A tiny arm holds a piezo bender that pans a camera. The arm is a channel, and this is its upper side.

Datum: right face of the upright web, at the arm's front end; x to the left, y to the rear.
- Web: 0.1 mm thick, with tabs 0.8 mm long at y = 3.11 and 7.91, standing 0.25 mm up.
- Post: 0.3 mm rod, upright, at x = −0.15, y = 1.31.
- Front: a plate stands across y = 0, from x = −0.5. Its edge notch, 0.5 mm wide at x = 0.40, locates it.
- Rear: two clamping cheeks are glued underneath, x = 1.04 to 1.67, y = 10.06 to 11.51.
- The bender's tip is taller than the channel. Its near face is at x = 1.14. A hinge plate is glued across its end, y = 0.23 to 0.36; the plate's sloping edge is at x = 1.09 level with the flange's underside. Both swing 0.12 mm closer.
- A solder tab is glued on top, y = 2.1 to 4.1, x = 0 to 0.8.
- Load: 0.40 N·mm at the root, shared with the lower side.
- 210 V nearby. Ten a year.

The swinging tip decides the width in front: 0.85 mm leaves 0.11 mm of air beside its hinge plate at full travel. Toward the root the flange widens slightly, then steps out to 1.67 mm so that it covers both cheeks.

Phenolic laminate, 0.25 mm thick, insulates against the 210 V and is cut by laser in one pass. Notches 1.0 mm long take the web's tabs. A lug reaches round the post with an eye of 0.45 × 0.55 mm, and a toe 0.4 mm wide sits in the front plate's notch with 0.05 mm of play each side.

Three openings lighten the flange. Under the solder tab there is no opening but the web's notch. The weakest section is where the second opening runs beside a tab notch and leaves rails of 0.2 and 0.3 mm. Half the bending moment there is about 0.17 N·mm, or some 6 MPa even without help from the web.

The part in CadQuery (millimetres):

```python
"""Top flange. The brief's datum lies at x = 1.85, y = -3.713 here; the underside is z = 0."""

import cadquery as cq

SHEET = 0.1
FILM = 0.006
ROD_D = 0.3  # pultruded carbon rod
PLAY = 0.05  # beside a rod or a pin
FIT = 0.2  # a laser-cut opening is so much larger than what is set and glued in it
POST_X = 1.7
FRONT_POST_Y = -2.4
POST_HOLE = ROD_D + 2 * PLAY
FLANGE_T = 0.25
WEB_X = POST_X + ROD_D / 2
FRAME_REAR = 7.8
TAB_YS, TAB_L = (-0.6, 4.2), 0.8
LEG_W, LUG_RAIL = 0.45, 0.25  # the eye is as long as on the lower side, where a leg of the web goes through beside the post
FLANGE_FRONT_W, FLANGE_REAR_W = 0.85, 1.1
TOE_W, TOE_X = 0.4, 2.25  # each flange's toe clocks the front plate
FLANGE_WINDOWS, FLANGE_RAIL = ((1.2, 3.6), (3.85, 5.4)), 0.3
EAR_Y, EAR_RAIL = (6.5, 7.5), 0.22
EAR_WINDOW = (EAR_Y[0] + EAR_RAIL, EAR_Y[1] - EAR_RAIL)
PLATE_X = WEB_X - 0.5  # inner edge of the front and root plates
PIEZO_X = 3.2
PZT_T, CORE_T = 0.1, 0.03
PZT_Y = (-2.4, 6.1)
CHEEK_T = 0.2
BIMORPH_T = CORE_T + 2 * PZT_T
PAN_Y = -3.7
BOND = 0.01  # pressed glue line between a film and a plate
LEAF_T = 0.13
FILM_SEAT = FILM / 2 + BOND  # from the middle of a film to a plate
FRAME_FRONT = PAN_Y - FILM_SEAT


def between(a, b):
    """The corners of the rectangle that spans a across and b up."""
    return [(a[0], b[0]), (a[1], b[0]), (a[1], b[1]), (a[0], b[1])]


def about(size, middle=0.0):
    return (middle - size / 2, middle + size / 2)


def plate(outline, thickness=SHEET, tabs=(), windows=()):
    """A flat piece: outline, plus tabs, less windows."""
    part = cq.Workplane("XY").polyline(outline).close().extrude(thickness)
    for tab in tabs:
        part = part.union(cq.Workplane("XY").polyline(tab).close().extrude(thickness))
    for window in windows:
        part = part.cut(cq.Workplane("XY").polyline(window).close().extrude(thickness))
    return part


def flange_edge(y):
    """The free edge of a flange, which widens toward the root."""
    return WEB_X + FLANGE_FRONT_W + (FLANGE_REAR_W - FLANGE_FRONT_W) * (y - FRAME_FRONT) / (PZT_Y[1] - FRAME_FRONT)


def flange_pane(y, rail):
    return [(WEB_X + rail, y[0]), (flange_edge(y[0]) - rail, y[0]), (flange_edge(y[1]) - rail, y[1]), (WEB_X + rail, y[1])]


posts = [FRONT_POST_Y]

jaw_x, jaw_y = PIEZO_X + BIMORPH_T / 2 + CHEEK_T, PZT_Y[1] + SHEET
outline = [(WEB_X, FRAME_FRONT), (flange_edge(FRAME_FRONT), FRAME_FRONT), (flange_edge(jaw_y), jaw_y), (jaw_x, jaw_y), (jaw_x, FRAME_REAR), (WEB_X, FRAME_REAR)]
windows = [flange_pane(y, FLANGE_RAIL) for y in (*FLANGE_WINDOWS, EAR_WINDOW)]
windows += [between((PLATE_X, WEB_X + SHEET), about(TAB_L + FIT, y)) for y in TAB_YS]
eye = (POST_X - POST_HOLE / 2, WEB_X + SHEET)
windows += [between(eye, about(LEG_W + 2 * PLAY, y)) for y in posts]
tabs = [between((eye[0] - LUG_RAIL, WEB_X), about(LEG_W + 2 * (PLAY + LUG_RAIL), y)) for y in posts]
tabs += [between((PLATE_X, WEB_X), (FRAME_FRONT, FRONT_POST_Y)), between(about(TOE_W, TOE_X), (FRAME_FRONT - LEAF_T, FRAME_FRONT))]

result = plate(outline, FLANGE_T, tabs=tabs, windows=windows)
```
